Each end of an open toothed belt in a robot's telescopic arm is held against a fixed post. The part wanted here presses the belt to the post and keeps it from slipping.

- Belt: 25 mm wide, 5 mm pitch, round teeth 2.1 mm high on a back 1.5 mm thick. Its back lies on the post and its teeth face away.
- Post: flat face, 46 mm along the belt and at least 21 mm to either side of its middle, 22 mm deep, with four 4.5 mm through holes on 33 x 30 mm. Only its far side can be reached with a key.
- A moving column passes 10.6 mm in front of the post's face.
- Pull on the belt in running: up to 0.8 kN with its pretension.
- The belt must come out again for replacement.
- 600 a year.

Friction alone is a poor hold for a steel-cord belt, so the clamp takes its teeth. Nine grooves at 5 mm pitch fill the 46 mm length; each tooth carries about 90 N.

The screws can only be turned from behind the post. Their threads are therefore in this part: four M4 through its full 9 mm thickness. That thickness leaves 1.6 mm to the passing column, and nothing may stand out on that side.

Across the belt there is a channel 26 mm wide and 1.3 mm deep, with an 8 mm land on each side. The belt's back is 1.5 mm thick, so it is squeezed by 0.2 mm before the lands meet the post. The squeeze thus doesn't depend on how hard the screws are tightened. The grooves go 2.2 mm deeper, which leaves 0.1 mm over the tooth tips. I mill it from 6061-T6.

The model, in build123d:

```python
"""Post clamp."""

from build123d import *

def grid(width, height, u=0, v=0):
    """The four corners of a hole pattern about (u, v)."""
    return [(u + a * width / 2, v + b * height / 2) for a in (-1, 1) for b in (-1, 1)]


def row(first, pitch, count):
    return [first + pitch * k for k in range(count)]


NARROW_BELT, NARROW_PITCH, NARROW_BACK, NARROW_TOOTH, NARROW_GROOVE = 25, 5, 1.5, 2.1, 3.5  # HTD 5M, 3.6 thick over its teeth
BELT_SQUEEZE = 0.2
TIP_ROOM = 0.1
NARROW_CHANNEL = NARROW_BACK - BELT_SQUEEZE
POST_PLATE, POST_HOLES = (42, 46, 9), grid(33, 30)  # nine teeth of one end of the doubling belt
ADD = Mode.ADD
CUT = Mode.SUBTRACT
WAYS = {"+X": (1, 0, 0), "-X": (-1, 0, 0), "+Y": (0, 1, 0), "-Y": (0, -1, 0), "+Z": (0, 0, 1), "-Z": (0, 0, -1)}


def point(axis, at, u, v):
    """u and v are the other two coordinates, in the order x, y, z."""
    return {"X": (at, u, v), "Y": (u, at, v), "Z": (u, v, at)}[axis]


def facing(way, at, points=((0, 0),)):
    """Places whose own z points along the way."""
    return [Location(Plane(point(way[1], at, *p), (0, 1, 0) if way[1] == "X" else (1, 0, 0), WAYS[way])) for p in points]


def across(axis, at):
    return {"X": Plane.YZ, "Y": Plane.XZ, "Z": Plane.XY}[axis].offset(-at if axis == "Y" else at)


def outline(axis, at, corners):
    """A sketch across the axis; a corner's third number is its radius."""
    with BuildSketch() as flat:
        Polygon(*[c[:2] for c in corners], align=None)
        for c in corners:
            if len(c) > 2:
                fillet(flat.vertices().sort_by_distance((c[0], c[1], 0))[0], c[2])
    return across(axis, at) * flat.sketch


def rectangle(u0, u1, v0, v1, r=0):
    return [(u, v, r) if r else (u, v) for u, v in ((u0, v0), (u1, v0), (u1, v1), (u0, v1))]


def centred(width, height, r=0):
    return rectangle(-width / 2, width / 2, -height / 2, height / 2, r)


def prism(axis, corners, start, end, mode=ADD):
    extrude(outline(axis, min(start, end), corners), abs(end - start), dir=WAYS["+" + axis], mode=mode)


def block(x0, x1, y0, y1, z0, z1, mode=ADD):
    with Locations(((x0 + x1) / 2, (y0 + y1) / 2, (z0 + z1) / 2)):
        Box(abs(x1 - x0), abs(y1 - y0), abs(z1 - z0), mode=mode)


def rounds(axis, d, start, end, points=((0, 0),), mode=ADD):
    with Locations(*facing("+" + axis, (start + end) / 2, points)):
        Cylinder(d / 2, abs(end - start), mode=mode)


def holes(axis, d, start, end, points=((0, 0),)):
    rounds(axis, d, start, end, points, CUT)


size = POST_PLATE
hole = 4
places = POST_HOLES

width, length, thick = size
teeth = length // NARROW_PITCH
with BuildPart() as clamp:
    prism("Z", centred(width, length, 2), 0, thick)
    block(-NARROW_BELT / 2 - 0.5, NARROW_BELT / 2 + 0.5, -length, length, 0, NARROW_CHANNEL, CUT)
    for y in row((1 - teeth) / 2 * NARROW_PITCH, NARROW_PITCH, teeth):
        prism("Z", rectangle(-NARROW_BELT / 2 - 0.5, NARROW_BELT / 2 + 0.5, y - NARROW_GROOVE / 2, y + NARROW_GROOVE / 2, 1.3), NARROW_CHANNEL, NARROW_CHANNEL + NARROW_TOOTH + TIP_ROOM, CUT)
    holes("Z", hole, 0, thick, places)

result = clamp.part
```
